Between a push button and a tray's handle sits the catch that keeps the handle shut against a 19 N pull. From its pivot, which runs in open slots 2.2 mm wide that reach 3.5 mm above and below its middle, the button's notch, 1.6 mm long, lies 4.8 mm left and 2.1 mm forward and moves 1.4 mm rearward when pressed. The handle's tongue, 2.8 mm high, swings in from the front and comes to rest with its tip 1.4 mm left of the pivot, between 5.2 and 6.9 mm forward, and may go 0.4 mm too far in without jamming; it has to push the catch aside by itself on the way in, be held by about 1 mm, and be fully free at the end of the button's stroke.

The button moves along the tongue's own path, so the catch has to turn that motion sideways. It is a small rocker, injection moulded in PC-ABS V-0 as a plate 2.4 mm thick with trunnions 2 mm across and 6.6 long.

A round lobe of 1.4 mm lies in the button's notch. The 1.4 mm stroke turns it by 16°. The hook's face is 7.3 mm forward of the pivot and so moves 2.0 mm aside, while it overlaps the tongue by only 1.1 mm. That face lies 0.4 mm in front of the tongue when the handle is pushed fully shut, so the hook can snap in, and the throat leaves 0.5 mm behind the tongue for overtravel.

A 45° ramp, 1.3 mm deep, lets the incoming tongue turn the hook away. The hook's tip stays 0.3 mm left of the pivot, so a pull on the handle turns it further on.

The arm is 1.8 mm thick at the hook and narrows to 1.64 mm. There the 19 N acts about 1.57 mm off its middle, which gives some 32 MPa.

The model, in OpenSCAD:

```openscad
// Pawl. About its trunnions.

$fn = 96;

PLAY = 0.2;
PIVOT = [32.5, -9.3];
TONGUE_X = -42;
TONGUE_Y = [1.1, 2.8];
ROCKER = [-8.1, -1.3];
TRUNNION_D = 2;
TRUNNION_L = 6.6;
PAWL_T = 2.4;
LOBE = [-4.8, -2.1];
LOBE_D = 1.4;
CATCH = 1.1;
OVERTRAVEL = 0.4;
RAMP = 1.3;
ARM_T = 1.8;
HOOK_X = PIVOT[0] + TONGUE_X + CATCH - ROCKER[0];
HOOK_Y = PIVOT[1] + TONGUE_Y[0] - OVERTRAVEL - ROCKER[1];

r = TRUNNION_D / 2;
x = LOBE[0];
y = LOBE[1];
throat = HOOK_X - CATCH - PLAY;
nose = HOOK_Y - RAMP - 0.3;

// Each corner is [x, y, fillet radius].
corners = [
    [0, r, 0],
    [x + 1.6, y + 1, 0],
    [x, y + 0.5, 0],
    [x, y - 0.5, 0],
    [throat - ARM_T + 0.3, y - 0.2, PLAY],
    [throat - ARM_T, HOOK_Y, PLAY],
    [throat - ARM_T, nose, PLAY],
    [HOOK_X - RAMP, nose, PLAY],
    [HOOK_X, nose + RAMP, 0],
    [HOOK_X, HOOK_Y, 0],
    [throat, HOOK_Y, PLAY],
    [throat, HOOK_Y + 2.6, PLAY],
    [r, -r, 0],
    [r, 0, 0],
];

function xy(p) = [p[0], p[1]];
function unit(v) = v / norm(v);

// Arc of radius rad tangent to both sides of corner p, from a towards b.
function fillet(a, p, b, rad) =
    let (
        u = unit(a - p),
        v = unit(b - p),
        half = acos(u * v) / 2,
        c = p + unit(u + v) * rad / sin(half),
        s = p + u * rad / tan(half) - c,
        start = atan2(s[1], s[0]),
        turn = sign(cross(p - a, b - p)) * (180 - 2 * half),
        n = ceil(abs(turn) * $fn / 360)
    )
    [for (i = [0 : n]) c + rad * [cos(start + turn * i / n), sin(start + turn * i / n)]];

module plan() {
    n = len(corners);
    polygon([
        for (i = [0 : n - 1])
            let (p = corners[i])
            each p[2] == 0
                ? [xy(p)]
                : fillet(xy(corners[(i + n - 1) % n]), xy(p), xy(corners[(i + 1) % n]), p[2])
    ]);
}

module pawl() {
    linear_extrude(PAWL_T, center = true)
        union() {
            plan();
            translate(LOBE) circle(d = LOBE_D);
        }
    cylinder(h = TRUNNION_L, r = r, center = true);
}

pawl();
```
